This is the hot tube of a handheld plastic extruder, in which a screw melts PE or PP at 230 °C. Distances run forward from the cooling body's front face.

- Rear: four M6 screws on Ø48, at 45°, hold it to the body through a 3 mm insulating washer of bore 38. Plastic arrives at 0 through a ring of bore 20.4, which sits in the body's 32 mm bore, and must not touch the washer.
- Screw: Ø17.8, its tip at 241 mm; it needs about 0.1 mm clearance a side.
- Heaters: two coils of 30 mm bore, at 14.5 to 129 and 132.5 to 247, slid on from the front. Their lead sleeves, Ø8, lie 30.5 mm above the axis and must draw out forward.
- Nozzle: M22 x 1.5, sealing on its end at 238; its collar starts at 250.5.
- An M4 earth screw.
- Loads: 150 bar inside; 200 N from any side on the shoe, at 300 mm.
- 1,000 hours without wearing out; 1,000 a year.

Pressure, bending and wear all act on this tube, and wear decides the steel. 31CrMoV9 is turned and gun-drilled; the bore is then nitrided and honed to 18 mm.

The outside is the heaters' 30 mm. At 150 bar the hoop stress is 15 x (15² + 9²) / (15² - 9²) = 32 MPa. If melt creeps into the Ø22.4 relief behind the nozzle's thread, it is 53 MPa. A sideways 200 N acts 291 mm ahead of the flange and bends the tube with 25 MPa; a 1.5 mm fillet eases that corner.

The flange is Ø59, just enough to cover the screw heads, since every extra millimetre passes heat backward. Its top is cut flat at 25.5 mm, so the lead sleeves slide out over it. A 3 mm spigot carries the opening through the washer. The opening starts at Ø20.8, wider than the ring before it, and narrows to 18 without a step.

CAD program (OpenSCAD, mm):

```openscad
// Barrel. z runs forward from the flange's rear face, 3 mm ahead of the cooling body's front face; y points up.

$fn = 180;
eps = 0.01;

FEED_SLEEVE_D = 32;
BORE = 18;
BARREL_X = 504;
BARREL_END_X = 751;
BARREL_D = 30;
BARREL_FLANGE_D = 59;
BARREL_FLANGE = 6;
BARREL_SPIGOT = 3;
BARREL_CIRCLE = 48;
BARREL_FILLET = 1.5;
BARREL_FLAT_Z = 25.5;  // on the barrel's flange
BARREL_EARTH_AT = [-23.5, 0];
THROAT_BORE = 20.4;
NOZZLE_THREAD = 22;
NOZZLE_DEPTH = 12;
THREAD_RELIEF = 3;

BARREL_END = BARREL_END_X - BARREL_X;
BARREL_SPIGOT_D = FEED_SLEEVE_D - 0.12;  // the barrel is lined up on the screw
SPIGOT_FILLET = 0.5;
BARREL_RELIEF_D = NOZZLE_THREAD + 0.4;
NOZZLE_SEAT = BARREL_END - NOZZLE_DEPTH;

// Points (diameter, z) of an arc of radius r about (d, z), from angle a to angle b.
function arc(d, z, r, a, b, steps = 24) =
    [for (i = [0:steps]) let (t = a + (b - a) * i / steps) [d + 2 * r * cos(t), z + r * sin(t)]];

BARREL_REAR = concat(
    [[FEED_SLEEVE_D - 1, -BARREL_SPIGOT], [BARREL_SPIGOT_D, 0.5 - BARREL_SPIGOT]],
    arc(BARREL_SPIGOT_D + 2 * SPIGOT_FILLET, -SPIGOT_FILLET, SPIGOT_FILLET, 180, 90),
    [[BARREL_FLANGE_D - 1, 0], [BARREL_FLANGE_D, 0.5]]
);
BARREL_FRONT = concat(
    [[BARREL_FLANGE_D, BARREL_FLANGE - 0.5], [BARREL_FLANGE_D - 1, BARREL_FLANGE]],
    arc(BARREL_D + 2 * BARREL_FILLET, BARREL_FLANGE + BARREL_FILLET, BARREL_FILLET, 270, 180),
    [[BARREL_D, BARREL_END - 0.5], [BARREL_D - 1, BARREL_END]]
);
BARREL_THROAT = [
    [THROAT_BORE + 0.4, -BARREL_SPIGOT - eps],
    [THROAT_BORE + 0.4, -BARREL_SPIGOT],
    [BORE, BARREL_FLANGE - 1]
];

// Revolves a profile of (diameter, z) about z; it is closed along the axis.
module turned(profile) {
    rotate_extrude()
        polygon(concat(
            [[0, profile[0][1]]],
            [for (p = profile) [p[0] / 2, p[1]]],
            [[0, profile[len(profile) - 1][1]]]
        ));
}

// Hole along z through the flange.
module flange_hole(d) {
    translate([0, 0, -eps])
        cylinder(d = d, h = BARREL_FLANGE + 2 * eps);
}

difference() {
    turned(concat(BARREL_REAR, BARREL_FRONT));

    turned(concat(BARREL_THROAT, [
        [BORE, NOZZLE_SEAT],
        [NOZZLE_THREAD, NOZZLE_SEAT],
        [NOZZLE_THREAD, BARREL_END + eps]
    ]));  // M22 x 1.5

    translate([0, 0, NOZZLE_SEAT])
        cylinder(d = BARREL_RELIEF_D, h = THREAD_RELIEF);

    for (a = [45:90:315])
        rotate([0, 0, a])
            translate([BARREL_CIRCLE / 2, 0, 0])
                flange_hole(6.6);

    translate(BARREL_EARTH_AT)
        flange_hole(4);

    // the leads pass over this flat
    translate([-BARREL_D, BARREL_FLAT_Z, -eps])
        cube([2 * BARREL_D, BARREL_FLANGE_D - BARREL_FLAT_Z, BARREL_FLANGE + 2 * eps]);
}
```
